A small air cylinder needs its rear end closed for good. The cover drops into a 13 mm seat in the aluminium body and rests on a shoulder where the bore narrows to 12 mm. From that shoulder to the body's rear face there is 3.6 mm, and part of this must stay free so that the body's rim can be formed over the cover, reaching in to 12.2 mm. An O-ring of 11 x 1 mm seals it in the seat. It holds 16 bar at proof, and a soft ring between 8.2 and 10.8 mm in diameter strikes its inner face with up to 480 N. 5,000 a year.

A plain disc does the job, turned from 6061-T6 and anodised. Its diameter of 12.93 mm slips into the 13 mm seat, and its thickness of 2.8 mm leaves 0.8 mm of the body for the rim.

The O-ring groove has an 11.4 mm floor and is 1.3 mm wide. That leaves 0.8 mm for the 1 mm cord: 20% squeeze and 75% fill. It starts 0.6 mm from the inner face, so the thicker land, 0.9 mm, lies at the rear where the rim holds the cover. A 480 N blow acts there about 0.6 mm outside the groove's floor and bends the land with about 60 MPa, well within this alloy. The inner edge has a 0.1 mm chamfer. Inner face, rim and groove are cut in one setting, so they run true to each other.

CAD program (FreeCAD, mm):

```python
"""Rear cover."""

import FreeCAD as App
import Part
from FreeCAD import Vector

BEARING_EDGE = 0.1  # chamfer on the cover's inner edge
SEAT_D = 13  # the body's seat for the cover
SEAT_FIT = 0.07  # play of the cover in its seat, on the diameter, before anodising
GASKET_GROOVE_D = 11.4
GASKET_GROOVE_W = 1.3
COVER_T = 2.8
COVER_GROOVE_Z = 0.6


def rims(part, d, *levels):
    """The circular edges of diameter d that lie at these levels of z."""
    circles = [e for e in part.Edges if isinstance(e.Curve, Part.Circle)]
    return [
        e for e in circles
        if abs(2 * e.Curve.Radius - d) < 1e-4 and any(abs(e.Curve.Center.z - z) < 1e-4 for z in levels)
    ]


def ring_groove(floor_d, z, width):
    """The ring to cut for an outside groove that begins at z."""
    base = Vector(0, 0, z)
    return Part.makeCylinder(SEAT_D, width, base).cut(Part.makeCylinder(floor_d / 2, width, base))


cover_d = SEAT_D - SEAT_FIT
cover = Part.makeCylinder(cover_d / 2, COVER_T)
cover = cover.cut(ring_groove(GASKET_GROOVE_D, COVER_GROOVE_Z, GASKET_GROOVE_W))
cover = cover.makeChamfer(BEARING_EDGE, rims(cover, cover_d, 0))

result = cover
Part.show(result)
```
